- Keeps a swinging link on its axle, in the drive linkage of a leg exoskeleton.
- Datum: the link's front face, on the axle's axis.
- The axle's end is 13.975 mm across and stands 2.11 mm out of the link. It has an M5 thread in its middle and a 0.2 mm shim on its end, picked to set the end play.
- A loose thrust washer, 24 mm across and 1 mm thick, lies on the link's face. This part must centre it and bear on it.
- A moment of 24 N m tilts the link, so the washer pushes outward with about 1.5 kN, some 8 mm off the axis.
- The link turns 20° either way beneath it.
- It faces forward on the leg, where trousers and hands brush past.
- 80 are needed a year.

All features are round about one axis, so it is turned from 6061 bar.

A 14.05 mm bore locates it on the axle's end, and its floor clamps the shim. The picked shim, not this part's tolerance, then sets the end play. A recess 24.2 mm wide and 0.6 deep centres the washer and leaves about 0.4 mm between the rim and the moving link.

The off-centre push tries to lift one side. Tipping about the far edge of the axle, 7 mm out, the screw must hold 1,500 x 15 / 7 = 3.2 kN, which suits an M5. Its countersunk head lies flush.

The height of 7 mm is 1.9 for the bore, 2.25 of solid metal under the head and 2.85 for the countersink. The outside is 32 mm across, with a 1.2 mm rim and a cone up to 15 mm at the top, so cloth slides off.

CAD program (CadQuery, mm):

```python
"""Pivot cap. z = 0 is the rim's face, 0.41 mm in front of the link's front face; z points forward, away from the link."""

import cadquery as cq

CLEAR = {2: 2.2, 2.5: 2.7, 3: 3.4, 4: 4.5, 5: 5.5}
SUNK = 2.24  # countersunk head, in diameters
LEAD_IN = 0.3
WRAPPED_BUSH_BORE = 14  # shaft diameter
THRUST_D = 24
CAP_D, CAP_H, CAP_RIM, CAP_TOP = 32, 7, 1.2, 15
CAP_SEAT = 0.6
CAP_PILOT = 1.9


def turned(points):
    """A turned piece, from the (diameter, z) corners of its half section."""
    return cq.Workplane("XZ").polyline([(d / 2, z) for d, z in points]).close().revolve(360, (0, 0), (0, 1))


CAP = [
    (THRUST_D + 0.2, 0),
    (CAP_D - 2 * 0.2, 0),
    (CAP_D, 0.2),
    (CAP_D, CAP_RIM),
    (CAP_TOP, CAP_H),
    (SUNK * 5, CAP_H),
    (CLEAR[5], CAP_H - (SUNK * 5 - CLEAR[5]) / 2),
    (CLEAR[5], CAP_PILOT),
    (WRAPPED_BUSH_BORE + 0.05, CAP_PILOT),
    (WRAPPED_BUSH_BORE + 0.05, CAP_SEAT + LEAD_IN),
    (WRAPPED_BUSH_BORE + 0.05 + 2 * LEAD_IN, CAP_SEAT),
    (THRUST_D + 0.2, CAP_SEAT),
]

result = turned(CAP)
```
